This housing tilts in a robot forearm's fork and carries the tool's drive. Datum: where the tilt axis (y) crosses the tool axis (x).

- Fork: inner faces at y = ±33, rounded ends R40, floor 55 behind the tilt axis. The housing tilts ±120°; where its front swings in, above and below, the fork is widened to y = ±37 and its floor slopes back.
- Tilt reducer: output face y = 23.5, Ø38, six M4 on Ø24, slot for a Ø3 dowel 15.5 from the axis; its Ø50 body starts at y = 25.5. Peak 23 N m.
- Opposite side: 30 × 37 × 4 bearing behind a 30 × 37 × 4 seal, on a fixed journal.
- Tool drive, inserted from the front: Ø58 spigot from x = 32 to a Ø70 shoulder at x = 50, twelve M3 on Ø64. Its 38 mm square motor ends at x = -32; a 16 × 10 socket reaches y = -21.5 and is plugged through the journal.
- Rear opening closed by a gasketed plate, four M3.
- Washed down; 400 a year.

The motor fills the middle, so the housing is a tunnel with bearing seats in its sides. I sand cast it in A356 with a core and bore the fits.

The sides stand at y = ±31, 2 clear of the fork. The round front is R35, wider than the fork allows, so it is cut back to R41.5 about the tilt axis and passes the fork's R40 ends with 1.5 to spare. Past 90° of tilt it enters the widened part of the fork, 2 clear on each side.

The tunnel is 40 × 41, with a side slot that lets the motor's socket slide in. The tilt reducer bolts against a 3.5 mm floor. Its M4 screws go in from the tunnel with countersunk heads, so the motor slides past them. Each carries 23 ÷ 0.012 ÷ 6 = 320 N at peak. The dowel hole is reamed to 2.98 for a press fit.

The bearing bore is 8.5 deep: bearing, 0.5 gap, seal. At the front the twelve M3 threads sit in a 6 mm ring, with 1.5 of metal on each side.

The part in FreeCAD (millimetres):

```python
"""Wrist housing. J5 is the tilt axis (y), J6 the tool axis (x)."""

import math
import FreeCAD as App
import Part
from FreeCAD import Vector

X, Y, Z = Vector(1, 0, 0), Vector(0, 1, 0), Vector(0, 0, 1)
NEAR, FAR = -1, 1
PITCH = {2: 0.4, 2.5: 0.45, 3: 0.5, 4: 0.7, 5: 0.8, 6: 1, 12: 1}
CLEARANCE = {2: 2.4, 3: 3.4, 4: 4.5, 5: 5.5, 6: 6.6}
SUNK_HEAD = 2.24  # ISO 10642, times the thread
LEAD_IN = 0.5  # chamfer at seats and spigots
GASKET_FITTED = 1
LAND = {3: 5.2, 4: 6.5}
STOCK = 2  # machining allowance on the castings


def facing(origin, way):
    """A place whose +z points along way."""
    x_dir = Y if abs(way.x) > 0.9 else X
    return App.Placement(Vector(*origin), App.Rotation(x_dir, way.cross(x_dir), way, "ZXY"))


def ring(pcd, count, start=0):
    return [(pcd / 2 * math.cos(a), pcd / 2 * math.sin(a)) for a in (math.radians(start + 360 * k / count) for k in range(count))]


def both(points):
    """The points, and their mirror images across the second axis."""
    return [(way * a, b) for a, b in points for way in (1, -1)]


def shifted(place, a, b, z):
    return place * App.Placement(Vector(a, b, z), App.Rotation())


def on(face, points, z=0):
    return [shifted(face, a, b, z) for a, b in points]


def on_side(y, way, points):
    """Places at (x, z) on a face that looks along way times +y."""
    return [facing((x, y, z), Y * way) for x, z in points]


class Screws:
    """A set of screws: grip runs from under the heads to the tapped face."""

    def __init__(self, d, length, grip, seats):
        self.d = d
        self.grip = grip
        self.seats = seats
        self.thread = length - grip + 1.5 * PITCH[d] + 0.1
        self.drilled = self.thread + 1.5 * PITCH[d] + 0.1

    def tapped_places(self):
        return [shifted(seat, 0, 0, -self.grip) for seat in self.seats]


WRIST = 75
CLOCK_SEAT = 2.98

# Cup-type strain wave units
J5_REDUCER = {"output": 38, "body": 50, "setback": 2}  # the flat pattern of size 17
J6_REDUCER = {"length": 25}  # and of size 14
J5_BEARING = (30, 37, 4)  # 6706: it floats, as the reducer takes the thrust
PRESS = 0.02  # interference in aluminium
STUB_SEAL = (30, 37, 4)  # ahead of the bearing
SEAL_GAP = 0.5  # between a seal, which is pressed in flush, and its bearing
J5_OUTPUT = 23.5
WRIST_SIDE, WRIST_BACK, WRIST_FRONT, WRIST_SWEEP, WRIST_DRAFT = 31, -37, 50, 41.5, 0.7
WRIST_OUTLINE = [(0, 0, 37), (WRIST_BACK + 3 - STOCK, 27, 3), (WRIST_BACK + 3 - STOCK, -27, 3)]
NOSE_R = 35
NOSE_PCD = 64
NOSE_SPIGOT = 58
NOSE_FLOOR = 6
FLANGE_LENGTH = 12
J6_MOTOR_FACE = WRIST - FLANGE_LENGTH - J6_REDUCER["length"] - NOSE_FLOOR
NOSE_SCREWS = Screws(3, 14, 9, on(facing((WRIST_FRONT + 9, 0, 0), X), ring(NOSE_PCD, 12, 15)))
NOSE_BORE = (facing((WRIST_FRONT, 0, 0), X), [(NOSE_SPIGOT, WRIST_FRONT - J6_MOTOR_FACE + 0.3, "seat")])
WRIST_TUNNEL, WRIST_ROOM_R, LEAD_WAY = (40, 41, 4), 32, (9, 12, 3)  # the last lets the J6 motor's socket slide in
J5_OUTPUT_BORE = (facing((0, WRIST_SIDE, 0), Y), [
    (J5_REDUCER["body"] + 2, WRIST_SIDE - J5_OUTPUT - J5_REDUCER["setback"] + 0.5),
    (J5_REDUCER["output"], WRIST_SIDE - J5_OUTPUT, "seat"),
])
J5_OUTPUT_SCREWS = Screws(4, 10, J5_OUTPUT - WRIST_TUNNEL[0] / 2, on_side(WRIST_TUNNEL[0] / 2, NEAR, ring(24, 6)))
J5_CLOCK = (facing((0, J5_OUTPUT, 15.5), Y), CLOCK_SEAT, J5_OUTPUT_SCREWS.grip)  # pressed to half its length into the bare wrist housing
J5_BEARING_DEPTH = STUB_SEAL[2] + SEAL_GAP + J5_BEARING[2]
J5_BEARING_BORE = (facing((0, -WRIST_SIDE, 0), -Y), [
    (J5_BEARING[1] - PRESS, J5_BEARING_DEPTH, "seat"),
    (J5_BEARING[1] - 2, WRIST_SIDE - WRIST_TUNNEL[0] / 2 + 2),
])
J5_MARK = (facing((0, WRIST_SIDE, WRIST_OUTLINE[0][2]), Y), 2, 4)  # on top of the wrist
CAP_THICK = 2.5
CAP_FACE = facing((WRIST_BACK, 0, 0), -X)
CAP_SCREWS = Screws(3, 10, CAP_THICK, on(CAP_FACE, both([(21.5, 24.5), (21.5, -24.5)]), CAP_THICK + GASKET_FITTED))


def tangent_ways(circles):
    """The angles at which the tangents leave the circles, for the outline that runs anticlockwise round them."""
    return [math.atan2(b[1] - a[1], b[0] - a[0]) - math.acos((a[2] - b[2]) / math.dist(a[:2], b[:2])) for a, b in zip(circles, circles[1:] + circles[:1])]


def rim(circle, angle, y, grow=0):
    """The point at an angle on a circle in (x, z)."""
    x, z, r = circle
    return Vector(x + (r + grow) * math.cos(angle), y, z + (r + grow) * math.sin(angle))


def outline(circles, y, grow=0):
    """The face at y within the arcs round the circles and the straight tangents that join them."""
    ways = tangent_ways(circles)
    edges = []
    for k, circle in enumerate(circles):
        turn = (ways[k] - ways[k - 1]) % math.tau
        start, middle, end = [rim(circle, ways[k - 1] + f * turn, y, grow) for f in (0, 0.5, 1)]
        following = rim(circles[(k + 1) % len(circles)], ways[k], y, grow)
        edges.append(Part.Arc(start, middle, end).toShape())
        edges.append(Part.LineSegment(end, following).toShape())
    return Part.Face(Part.Wire(edges))


def drafted_sides(circles, y0, y1, grow=0, taper=0):
    """The side faces of an outline in (x, z), drawn from y0 to y1; it narrows by taper a side on the way."""
    ways = tangent_ways(circles)
    faces = []
    for k, circle in enumerate(circles):
        following = circles[(k + 1) % len(circles)]
        turn = (ways[k] - ways[k - 1]) % math.tau
        line = Part.LineSegment(rim(circle, ways[k - 1], y0, grow), rim(circle, ways[k - 1], y1, grow - taper)).toShape()
        faces.append(line.revolve(Vector(circle[0], 0, circle[1]), -Y, math.degrees(turn)))
        corners = [
            rim(circle, ways[k], y0, grow),
            rim(following, ways[k], y0, grow),
            rim(following, ways[k], y1, grow - taper),
            rim(circle, ways[k], y1, grow - taper),
        ]
        faces.append(Part.Face(Part.makePolygon(corners + corners[:1])))
    return faces


def rounded_bar(sizes, x, length, y=0):
    """A bar along x from a rectangle (width, height, corner radius) centred on y."""
    width, height, r = sizes
    bar = Part.makeBox(length, width, height, Vector(x, y - width / 2, -height / 2))
    return bar.makeFillet(r, [e for e in bar.Edges if e.BoundBox.XLength > length / 2])


def turned(profile):
    """The solid of revolution about z of the corners (radius, z)."""
    points = [Vector(r, 0, z) for r, z in profile]
    return Part.Face(Part.makePolygon(points + points[:1])).revolve(Vector(0, 0, 0), Z, 360)


def plug(place, d, depth):
    """A cylinder that goes down from the place."""
    return Part.makeCylinder(d / 2, depth, Vector(0, 0, -depth)).transformed(place.toMatrix())


def tapped(s):
    """Threads at their major diameter, with the tap drill's further depth."""
    core = (s.d - PITCH[s.d]) / 2
    hole = turned([(0, 0), (s.d / 2, 0), (s.d / 2, -s.thread), (core, -s.thread), (core, -s.drilled), (0, -s.drilled)])
    return [hole.transformed(place.toMatrix()) for place in s.tapped_places()]


def cleared(s):
    """Clearance holes, countersunk for sunk screws."""
    r, cone = CLEARANCE[s.d] / 2, SUNK_HEAD * s.d / 2
    hole = turned([(0, 0), (cone, 0), (r, r - cone), (r, -s.grip), (0, -s.grip)])
    return [hole.transformed(seat.toMatrix()) for seat in s.seats]


def bored(place, steps):
    """Steps (diameter, depth from the face at place); a third value marks a seat, which has a lead-in."""
    profile, top = [(0, 0)], 0
    for d, depth, *seat in steps:
        profile += [(d / 2 + LEAD_IN, -top), (d / 2, -top - LEAD_IN)] if seat else [(d / 2, -top)]
        profile.append((d / 2, -depth))
        top = depth
    return turned([*profile, (0, -top)]).transformed(place.toMatrix())


def wrist_skin():
    faces = []
    for way in (NEAR, FAR):
        faces += drafted_sides(WRIST_OUTLINE, 0, way * WRIST_SIDE, WRIST_DRAFT, WRIST_DRAFT)
        faces.append(outline(WRIST_OUTLINE, way * WRIST_SIDE))
    body = Part.Solid(Part.Shell(faces))
    nose = Part.makeCylinder(NOSE_R, WRIST_FRONT, Vector(0, 0, 0), X).rotated(Vector(0, 0, 0), X, 90)
    for way in (NEAR, FAR):
        nose = nose.cut(Part.makeCylinder(WRIST_SWEEP, 40 - WRIST_SIDE, Vector(0, way * WRIST_SIDE, 0), Y * way))
    return body.fuse(nose).removeSplitter()


def wrist_room():
    return [
        rounded_bar(WRIST_TUNNEL, WRIST_BACK - 10, WRIST_FRONT - WRIST_BACK + 20),
        Part.makeCylinder(WRIST_ROOM_R, WRIST_TUNNEL[0] - 4, Vector(0, 2 - WRIST_TUNNEL[0] / 2, 0), Y),
        rounded_bar(LEAD_WAY, -LEAD_WAY[1] / 2, WRIST_FRONT + 15, 0.5 - WRIST_TUNNEL[0] / 2),
    ]


def make_wrist():
    wrist = wrist_skin().cut(Part.makeBox(WRIST_BACK + 60, 100, 100, Vector(-60, -50, -50)))
    for space in wrist_room():
        wrist = wrist.cut(space)
    for bore in (NOSE_BORE, J5_OUTPUT_BORE, J5_BEARING_BORE):
        wrist = wrist.cut(bored(*bore))
    wrist = wrist.cut(cleared(J5_OUTPUT_SCREWS) + [plug(*J5_CLOCK), plug(*J5_MARK)]).removeSplitter()
    # lands are left standing on the gasket's seat
    lands = [plug(place, LAND[CAP_SCREWS.d], GASKET_FITTED) for place in CAP_SCREWS.tapped_places()]
    wrist = wrist.multiFuse(lands).removeSplitter()
    return wrist.cut(tapped(NOSE_SCREWS) + tapped(CAP_SCREWS)).removeSplitter()


result = make_wrist()
Part.show(result)
```
